- The base of a table stand for a light model robot. 10 a year.
- Post: 3 mm square bar, upright, its lower end 16.5 above the table.
- Load: 39.5 g in all, with the centre of mass about 100 above the table, over the post.
- It must stand without rocking on an uneven table, and must not tip at a tilt of 8 degrees in any direction.
- Room: a circle of 80 diameter round the post.
- Visitors touch it, so no sharp edges on top.

Three legs stand on any table without rocking. Their weak direction is midway between two of them, where the edge lies at only about half the reach. Tilting by 8 degrees moves a mass 100 mm up by 14 mm, so legs 4 mm wide must reach some 25. I take 35.5 mm: the edge is then 19.3 mm out, the stand tips at 11 degrees, and the feet keep to a 71 mm circle.

The legs arch down from the hub and touch the table only over their last 3.5 mm. Their upper edges are rounded by 0.5. So are the hub's outer rim at the top and its four upright corners: left square, they would be sharp edges where visitors can touch them. Beside the socket's 0.3 chamfer that leaves 0.35 of the wall's top flat.

The post stands 8 mm deep in a square socket of 3.3, with walls of 1.15 and a floor 2.8 thick.

It is printed upright in PLA. The layers then run along the legs and the socket needs no support, though the arches do, from the plate.

The model, in build123d:

```python
"""Foot."""

from build123d import *

LEAD_IN = 0.3
POST_A, POST_Z = 3, (16.5, 96.5)
SOCKET_A, SOCKET_PLAY, HUB_EDGE_R = 5.6, 0.3, 0.5
FOOT_TOP, FOOT_TURN = 24.5, 195
LEG_W, LEG_EDGE_R = 4, 0.5
LEG_OUTLINE = [(0, 13.7), (2.5, 13.7), (25, 8.3), (32, 2.8), (32, 0), (35.5, 0), (35.5, 5), (25, 13), (0, 20.5)]
TOP = (Align.CENTER, Align.CENTER, Align.MAX)

with BuildPart() as leg:
    with BuildSketch(Plane.XZ):
        Polygon(*LEG_OUTLINE, align=None)
    extrude(amount=LEG_W / 2, both=True)
    fillet([e for e in leg.edges() if min(e.center().X, e.center().Z) > 0.01 and abs(e.center().Y) > LEG_W / 4], LEG_EDGE_R)
with BuildPart() as hub:
    with Locations((0, 0, FOOT_TOP)):
        Box(SOCKET_A, SOCKET_A, FOOT_TOP - LEG_OUTLINE[0][1], align=TOP)
    fillet([e for e in hub.edges() if e.center().Z > LEG_OUTLINE[0][1] + 0.01], HUB_EDGE_R)  # all but the underside's, before the legs cut into the corners
with BuildPart() as foot:
    with PolarLocations(0, 3, FOOT_TURN):
        add(leg.part)
    add(hub.part)
    with Locations((0, 0, FOOT_TOP)):
        Box(POST_A + SOCKET_PLAY, POST_A + SOCKET_PLAY, FOOT_TOP - POST_Z[0], align=TOP, mode=Mode.SUBTRACT)
    chamfer(foot.faces().sort_by(Axis.Z)[-1].inner_wires()[0].edges(), LEAD_IN)

result = foot.part
```
